Hair and thread from a shop floor must be kept out of the inner side of a small twin wheel. The part closes the wheel's rim on that side and turns with it. Measured from the middle plane between the twins, the rim's edge lies at 17 mm. Its bore is 77 mm across, with a bead 0.5 mm high whose crest lies 0.7 to 1 mm inside the edge. On driven pairs a fixed barrel, 38 mm in diameter, reaches out to 21.5 mm; on free pairs a flat fork ends at 11 mm, and its edge comes within 13.3 mm of the axle's centre. One part must suit both, fit without tools and carry no load. 6,400 are needed a year.

The guard has to hold on the rim and run close to a fixed barrel without touching it. Polypropylene suits a snap fit, and 6,400 a year justify a mould with two slides for the barb.

The disc is 1.4 mm thick and 78.4 mm across, so it rests on the rim's edge. Behind it a 4 mm skirt carries a barb of 76.9 mm diameter, which springs past the 76 mm bead and sits 0.45 mm behind it on the radius. The skirt thins towards its tip, which eases it in.

A short collar surrounds the barrel with 0.7 mm of radial play. It makes the gap long as well as narrow, so a thread has to travel along it before it reaches the bearing. The collar ends 12.2 mm from the middle plane, which leaves 1.2 mm to the flat fork of the free pairs.

Alone, that gap guards only where the fork faces the collar. For more than half the way round, the fork's edge falls short of the collar's mouth, whose inner radius is 19.85 mm, by up to 6.5 mm, and hair could pass straight in to the axle. A collar that clears the barrel can't close that opening, so the designer of the free pairs' forks is asked for a fixed disc round the axle on each side, 38 mm across and 6 mm thick, pressed onto the axle against the fork. It reaches out to 17 mm, which leaves 3 mm to the wheel's turning hub. The collar is drawn to run round it with the same 0.7 mm of play as round the barrel. The free pairs depend on these discs: without them, the guard does not keep thread out.

The part in build123d (millimetres):

```python
"""Thread guard."""

import functools
import math
from build123d import *

RIM_BORE_R = 38.5
RIM_IN = 17
RIM_OUT = 32
WHEEL_MID = (RIM_IN + RIM_OUT) / 2
BEAD = 0.5
CAP_T = 1.4
CASTER_T = 22
BARREL_D = 38


def rounded(corners):
    """The arcs and lines of a closed outline."""
    ends = []
    for (a, _), (p, r), (b, _) in zip(corners[-1:] + corners, corners, corners[1:] + corners[:1]):
        p = Vector(p)
        u, v = (Vector(a) - p).normalized(), (Vector(b) - p).normalized()
        half = math.radians(u.get_angle(v)) / 2
        ends.append((p + u * (r / math.tan(half)), p + (u + v).normalized() * (r / math.sin(half) - r), p + v * (r / math.tan(half))) if r else (p,))
    edges = []
    for arc, following in zip(ends, ends[1:] + ends[:1]):
        edges += [Edge.make_three_point_arc(*arc)] if len(arc) > 1 else []
        edges.append(Edge.make_line(arc[-1], following[0]))
    return edges


def wire(corners, plane=Plane.XY):
    return Wire(rounded(corners)).moved(plane.location)


def face(corners, plane=Plane.XY):
    return Face(wire(corners, plane))


def half_section(profile):
    return face([(p, 0) if len(p) == 2 else (p[:2], p[2]) for p in profile], Plane.XZ)


SKIRT_R = RIM_BORE_R - BEAD - 0.05


def inward(points):
    return [(r, 2 * WHEEL_MID - z, *corner) for r, z, *corner in points[::-1]]


def snap_skirt():
    """Edge and skirt of a disc that snaps behind the bead in the rim."""
    return [(RIM_BORE_R - 0.4, RIM_OUT + CAP_T), (RIM_BORE_R + 0.7, RIM_OUT + 0.5), (RIM_BORE_R + 0.7, RIM_OUT), (SKIRT_R, RIM_OUT), (SKIRT_R, RIM_OUT - 1.5),
            (SKIRT_R + BEAD, RIM_OUT - 1.5), (SKIRT_R + BEAD, RIM_OUT - 2.5), (SKIRT_R - 0.3, RIM_OUT - 4), (SKIRT_R - 1.1, RIM_OUT - 4), (SKIRT_R - 1.2, RIM_OUT, 0.5)]


@functools.cache
def make_thread_guard():
    bore, end = BARREL_D / 2 + 0.7, CASTER_T / 2 + 1.2
    with BuildPart() as guard:
        revolve(half_section([*inward(snap_skirt()), (bore + 1.5, RIM_IN - CAP_T, 0.6), (bore + 1.3, end), (bore + 0.15, end), (bore, RIM_IN)]), Axis.Z)
    return guard.part


result = make_thread_guard()
```
